The hood on an etcher's hinged lid is folded from 1.5 mm brushed 304 and is open in front, where an instrument panel stands set back in the middle; to the left of that panel the opening needs a sloping front, and a wall that closes the side of the recess. Take as datum the foot of the slope on the lid's frame, in line with the panel's left edge: the slope rises to a point 85 mm back and 197 mm up, the panel's face stands 105 mm back, the hood's side has its inner face 286.5 mm to the left, and the hood's top has its underside 195.5 mm up, with a 1.5 mm radius inside the bend between them. The piece lifts off with the hood, is wiped like the rest of a cleanroom machine and carries only a hand's push, and 20 are needed a year.

Both surfaces can come from one sheet with a single 90° fold, so the corner that the operator sees has no seam. I use 1.5 mm 304, laser cut, folded and brushed. It matches the hood in thickness and look, and welds to it.

The sloping face is 284.5 mm wide and about 211 mm long. It fits between the hood's side and the recess, and its upper edge ends just under the hood's top. The piece stays about 0.2 mm above the lid's frame, so it doesn't keep the hood off its seat.

The wall stands 2 mm clear of the panel's edge and ends level with the panel's face. Because the front slopes and the panel is upright, the wall tapers from about 102 mm deep at the bottom to 18 mm at the top.

The hood's bend is round inside, and a square corner would foul it. A notch of 1.5 x 1.8 mm at the upper outer corner clears it.

The part in build123d (millimetres):

```python
"""Left hood front.

x runs to the rear, y to the left and z up. The foot of the slope, in line with the panel's left edge, lies at (310, 262, 374).
"""

import math
from build123d import *

SKIN = 1.5  # stainless covers
TUBE = 25
HALF_W = 550
BASE_H = 347
LID_Z = BASE_H + 2
LID_RAIL_TOP = LID_Z + TUBE
HOOD_FOOT, HOOD_BROW, HOOD_TOP = 310, 395, 571
HOOD_CHEEK_Y = 264
PANEL_X = 415


def slope_place(low, high):
    """z up a sloping front, x into it."""
    run, rise = high[0] - low[0], high[1] - low[1]
    return Location(Plane((low[0], 0, low[1]), x_dir=(rise, 0, -run), z_dir=(run, 0, rise)))


UP = (0, 0, 1)
REAR = (1, 0, 0)
LEFT = (0, 1, 0)
HOOD_SLOPE = slope_place((HOOD_FOOT, LID_RAIL_TOP), (HOOD_BROW, HOOD_TOP))
CUT = Mode.SUBTRACT


def block(x0, x1, y0, y1, z0, z1, mode=Mode.ADD):
    with Locations(((x0 + x1) / 2, (y0 + y1) / 2, (z0 + z1) / 2)):
        Box(abs(x1 - x0), abs(y1 - y0), abs(z1 - z0), mode=mode)


def outline(points, radius=0):
    with BuildSketch() as sketch:
        Polygon(*points, align=None)
        if radius:
            fillet(sketch.vertices(), radius)
    return sketch.sketch


def folded(points, t):
    """The section of a bent sheet: one face runs through the points, the metal lies to its left, the inside radius is t."""
    near = [Vector(p) for p in points]
    ways = [(b - a).normalized() for a, b in zip(near, near[1:])]
    lefts = [Vector(-w.Y, w.X) for w in ways]
    far = [p + (m + n) * (t / (1 + m.dot(n))) for p, m, n in zip(near, [lefts[0], *lefts], [*lefts, lefts[-1]])]
    with BuildSketch() as sketch:
        Polygon(*near, *far[::-1], align=None)
        for p, q, a, b in zip(near[1:], far[1:], ways, ways[1:]):
            outside, inside = (p, q) if a.cross(b).Z > 0 else (q, p)
            fillet(sketch.vertices().sort_by_distance(inside)[0], t)
            fillet(sketch.vertices().sort_by_distance(outside)[0], 2 * t)
    return sketch.sketch


def prism(section, axis, start, end, mode=Mode.ADD):
    """Extrudes a section along X (drawn in y, z), Y (x, z) or Z (x, y)."""
    plane, way = {"X": (Plane.YZ.offset(start), REAR), "Y": (Plane.XZ.offset(-start), LEFT), "Z": (Plane.XY.offset(start), UP)}[axis]
    extrude(plane * section, amount=end - start, dir=way, mode=mode)


slope = math.hypot(HOOD_BROW - HOOD_FOOT, HOOD_TOP - LID_RAIL_TOP)
corners = [(HOOD_SLOPE * Pos(x, 0, z)).position for x, z in ((2 * SKIN, 1.5), (0, 1.5), (0, slope - 1.7), (2 * SKIN, slope - 1.7))]
with BuildPart() as part:
    extrude(HOOD_SLOPE * folded(((0, HALF_W - SKIN), (0, HOOD_CHEEK_Y), (120, HOOD_CHEEK_Y)), SKIN), amount=260, dir=HOOD_SLOPE.z_axis.direction)
    prism(outline([(p.X, p.Z) for p in corners] + [(PANEL_X, corners[3].Z), (PANEL_X, corners[0].Z)]), "Y", 0, HALF_W, Mode.INTERSECT)
    with Locations(HOOD_SLOPE):
        block(-1, 3, HALF_W - 2 * SKIN, HALF_W, slope - 3.5, slope, CUT)  # clears the hood's bend

result = part.part
```
